A bench heat press of about 21 kg stands unbolted on four of these. They must keep it from sliding when its head is swung aside or its lever pulled down.

Heights are from the bench top, on the foot's own axis:
- The base has a boss 14 mm across, its lower face at 13 mm, with a M6 thread right through it up to 24 mm.
- Round the boss is a ring, 26 mm inside and 33 mm outside, its lower face at 7 mm. The base's outer rim ends at the same height.
- Load: up to 210 N down when the lever is pulled, with the rear feet almost unloaded.
- On a smooth bench the foot should also resist lifting.
- It must not mark the bench, and must bear oil and cleaning agents.
- Needed: 80,000 a year.

Grip and resistance to lifting both point to a suction cup. It is NBR, which bears oil, compression moulded round the head of a M6 x 12 bolt. Common black NBR can stain a light bench, so the compound must be a non-staining one. The bolt screws into the base's boss, so no separate fastener is needed.

The bolt starts at 9 mm and ends at 21 mm, 3 mm below the top of the base, with 8 mm of thread in the boss. It is no longer because a M6 x 20 would end at 29 mm, 5 mm above the top of the base, where it can catch hands and cloth. Even a M6 x 16 would stand out by 1 mm.

The cup is 58 mm across and hollowed 3 mm deep at its middle. Its lip thins to 1.2 mm at the edge, so that it can follow the bench and seal. Inside the lip stands a thick shoulder, 50 mm across, with its top at 7 mm. The base's ring and rim press on that face, so the load goes down through solid rubber and doesn't hang on the bolt alone.

A neck, 20 mm across tapering to 18, fits inside the 26 mm ring and rises to the boss at 13 mm. The bolt's head lies between 5 and 9 mm, with 4 mm of rubber above it and about 2 mm between it and the hollow.

The part in CadQuery (millimetres):

```python
"""Foot. A suction foot, moulded round the head of its stud; screwed in until it is squeezed against the base."""

import math
import cadquery as cq

BASE_Z = 7
RIB_Z = 13
FOOT_D, FOOT_BOLT_Z, FOOT_SHOULDER, FOOT_LIP, FOOT_HOLLOW = 58, 9, 25, 1.2, 3  # suction cups, hollow underneath


def rounded(corners):
    """A sketch from corners (x, y, radius)."""
    points = [c[:2] for c in corners]
    face = cq.Sketch().polygon(points + points[:1])
    for x, y, radius in corners:
        if radius:
            face = face.reset().vertices(cq.NearestToPointSelector((x, y, 0))).fillet(radius)
    return face.reset()


def foot_body():
    profile = rounded([(0, FOOT_HOLLOW, 0), (FOOT_SHOULDER - 3, 0, 0), (FOOT_D / 2, 0, 0), (FOOT_D / 2, FOOT_LIP, 0.4), (FOOT_SHOULDER + 0.5, 2 * FOOT_LIP, 1.5), (FOOT_SHOULDER, BASE_Z, 0.5),
                       (10, BASE_Z, 2), (9, RIB_Z, 0), (0, RIB_Z, 0)])
    return cq.Workplane("XZ").placeSketch(profile).revolve(360, (0, 0, 0), (0, 1, 0))


def foot_bolt():
    return make_bolt(6, 12).rotate((0, 0, 0), (1, 0, 0), 180).translate((0, 0, FOOT_BOLT_Z))


def make_bolt(d, length):
    flats, height = {6: (10, 4), 8: (13, 5.3)}[d]
    head = cq.Workplane("XY").polygon(6, flats / math.cos(math.pi / 6)).extrude(height)
    shank = cq.Workplane("XY").circle(d / 2).extrude(-length)
    return head.union(shank)


result = foot_body().cut(foot_bolt())
```
